Under a store robot's chassis hangs a thin sheet that keeps splashes and litter off the motors. Six equal supports carry it.

1. The chassis plate is 6.35 mm steel, with its underside 152 mm above the floor.
2. The hanging sheet is 1.21 mm aluminium, with its underside 27 mm above the floor.
3. Plate and sheet may be drilled at each support.
4. If something jams under the sheet, the wheels can push with 400 N in all, shared by the six.
5. The sheet must come off from below while the supports stay on the chassis.
6. Floors are mopped, so expect damp. We need 900 supports a year.

Plate and sheet fix the length: 152 - 27 - 1.21 = 123.79 mm. What remains to choose is the section and the joints.

A jam gives each support 67 N at its lower end, or 8.3 N m at the chassis if the sheet gives no help. A 15.875 mm round bar of aluminium 6061 with a 6 mm hole then sees about 21 MPa. The screw must keep the end from tipping over its edge, which takes about 1 kN of clamping (8.3 N m over a 7.9 mm radius). An M6 screw gives that easily.

Both ends have the same M6 thread, 14 mm deep, so the part has no wrong way up. The upper screw stays in place when the lower one is undone to drop the sheet. Round bar is simply sawn, drilled and tapped; nothing needs turning. Bare aluminium stands the damp.

CAD program (CadQuery, mm):

```python
"""Skirt pillar: one of the six supports. z = 0 is its lower end, on top of the sheet, 28.21 mm above the floor; z points up to the chassis."""

import cadquery as cq

MASK_T = 1.21
PITCH = {2: 0.4, 2.5: 0.45, 3: 0.5, 4: 0.7, 5: 0.8, 6: 1, 8: 1.25, 12: 1.75}
SKIRT_Z = 27
CHASSIS_Z = 152
PILLAR_D = 15.875


def tap(part, end, d, depth):
    """Blind threads, with three pitches of drilled hole below them."""
    part = part.faces(end).workplane().hole(d, depth)
    return part.faces(end).workplane().hole(round(d - PITCH[d] + 0.01, 1), depth + 3 * PITCH[d])


PILLAR_L, PILLAR_THREAD = CHASSIS_Z - SKIRT_Z - MASK_T, 14

pillar = cq.Workplane("XY").circle(PILLAR_D / 2).extrude(PILLAR_L)
for end in (">Z", "<Z"):
    pillar = tap(pillar, end, 6, PILLAR_THREAD)

result = pillar
```
